- Closes one side of a vehicle's loading bay, so that hands and magazines stay clear of the lift behind it.
- Datum: the middle of its face, flush with the posts' rail seats.
- Fits between two posts 562 mm apart and two bars 1,103 mm apart. The posts have M4 threads in their inner sides, 26 mm behind the face, at heights 0 and ±450 mm.
- A lift neck 16 mm wide passes through on the centre line and sweeps from −456.5 to +456.5 mm.
- A cable arm with its cables, 14 mm wide, passes through about 189.5 mm to one side and sweeps from −512.5 to +416.5 mm.
- Brush seals are glued round both openings, on the back.
- A cable chain's guide is fixed behind it, 98.5 mm to the same side, at −231.5, 78.5 and 388.5 mm.
- Visible and touched daily; 100 a year.

This is a guard and not a structure, so 1.5 mm DC01 sheet will do if its edges are stiff. Both long edges are bent back into 40 mm flanges, 561 mm over the outside. They stiffen the sheet and put the screws in the posts' inner sides, out of the bay's face. Their holes are 5.5 mm for M4 screws, which lets the face be set flush. The space between the posts is 562 mm, and a wall of that full width jams: some 0.1 mm of powder on each flange makes it about 0.2 mm too wide, before any error in the bends. At 561 mm it has 0.5 mm of room at each post. Powder takes 0.1 mm of that, and the screws draw up the 0.4 mm that is left.

The face is 1,102 mm high, 1 mm less than the space between the bars. Both slots are 20 mm wide and run 7 mm past each end of the sweep, so neither neck nor arm can touch the sheet. They leave a strip about 170 mm wide between them, held at its ends only. The chain guide is screwed along that strip through three 5 mm holes, and it backs the strip up.

All of it is one laser-cut blank with two bends. White powder coating suits a surface people see and wipe.

The model, in FreeCAD:

```python
"""Front wall."""

import FreeCAD as App
import Part
from FreeCAD import Vector

SKIN = 1.5
Z_PLATE, PLATE_T = 180, 12
Z_BAY = Z_PLATE + PLATE_T
Z_REAR = 1315.5
LID_GAP = 3
Z_HEAD = Z_REAR - SKIN - LID_GAP
RAIL_X = 296
TUBE_W = 30
BAR_T = 8
Z_FOOT = Z_BAY + BAR_T
UPRIGHT_L = Z_HEAD - BAR_T - Z_FOOT
Z_MID = Z_FOOT + UPRIGHT_L / 2
WALL_SCREW_Y = 26
WALL_SCREW_Z = (-450, 0, 450)
NECK_H = 36
NECK_Z = 74
SLOT_W = 20
LIFT_BUFFER_SIZE = (20, 15)
STANDOFF_L = 80
CHAIN_X = 186
CHAIN_R = 50
CHAIN_SIZE = (15, 27)
CHAIN_GUIDE_SCREWS = [(20, z) for z in (520, 830, 1140)]
CHAIN_GUIDE_X = CHAIN_X - 2 * CHAIN_R - CHAIN_SIZE[0] / 2
ARM_X = CHAIN_X + CHAIN_SIZE[0] / 2
ARM_Z = (18, 70)
ARM_SLOT_X = ARM_X - 4
Z_DECK = 555
LIFT_DOWN = Z_FOOT + STANDOFF_L + LIFT_BUFFER_SIZE[1] - (Z_DECK + NECK_Z)
LIFT_UP = Z_HEAD - BAR_T - STANDOFF_L - LIFT_BUFFER_SIZE[1] - (Z_DECK + NECK_Z + NECK_H)
CLEAR = {3: 3.4, 4: 4.5, 5: 5.5, 6: 6.6, 8: 9}


def bent(points, t, low, high):
    """A U-shaped sheet with its outer corners at the points, from low to high along z, with inside bend radius t."""
    (x1, top), (_, y), (x2, _), _ = points
    inner = [(x2 - t, top), (x2 - t, y + t), (x1 + t, y + t), (x1 + t, top)]
    corners = [Vector(u, v, low) for u, v in points + inner]
    sheet = Part.Face(Part.makePolygon(corners + corners[:1])).extrude(Vector(0, 0, high - low))
    middle = (low + high) / 2
    for radius, bends in ((t, inner[1:3]), (2 * t, points[1:3])):
        places = [Vector(u, v, middle) for u, v in bends]
        edges = [e for e in sheet.Edges if any(e.CenterOfMass.distanceToPoint(p) < 0.01 for p in places)]
        sheet = sheet.makeFillet(radius, edges)
    return sheet


def holes(d, depth, places, way):
    return [Part.makeCylinder(d / 2, depth, p, way) for p in places]


NECK_SPAN = (NECK_Z, NECK_Z + NECK_H)


def slot(width, more, span, x=0):
    """In a wall: the way of what stands on the deck between these heights, and more at each end."""
    low, high = Z_DECK - Z_MID + span[0] + LIFT_DOWN - more, Z_DECK - Z_MID + span[1] + LIFT_UP + more
    block = Part.makeBox(width, SKIN, high - low, Vector(x - width / 2, 0, low))
    corners = [e for e in block.Edges if e.BoundBox.XLength < 0.01 and e.BoundBox.ZLength < 0.01]
    return block.makeFillet(min(4, width / 4), corners)


def wall():
    """The sheet with its two flanges, their screw holes and the neck's slot. About the middle of its face, between the posts."""
    x, half = RAIL_X - TUBE_W / 2 - 0.5, UPRIGHT_L / 2 - 0.5  # 0.5 of room at each post and each bar, for powder and bends
    face = Part.makeBox(2 * x - 10, SKIN, 2 * half, Vector(5 - x, 0, -half))
    sheet = bent([(-x, 40), (-x, 0), (x, 0), (x, 40)], SKIN, 8 - half, half - 8)
    cuts = [slot(SLOT_W, 7, NECK_SPAN)]
    for level, way in ((x, Vector(-1, 0, 0)), (-x, Vector(1, 0, 0))):
        cuts += holes(CLEAR[4] + 1, SKIN, [Vector(level, WALL_SCREW_Y, z) for z in WALL_SCREW_Z], way)
    return face.fuse(sheet).removeSplitter().cut(cuts)


def make_front_wall():
    """A second slot lets the chain's arm through."""
    cuts = [slot(SLOT_W, 7, ARM_Z, ARM_SLOT_X)]
    places = [Vector(x + CHAIN_GUIDE_X, 0, z - Z_MID) for x, z in CHAIN_GUIDE_SCREWS]
    cuts += holes(CLEAR[4] + 0.5, SKIN, places, Vector(0, 1, 0))
    return wall().cut(cuts).removeSplitter()


result = make_front_wall()
Part.show(result)
```
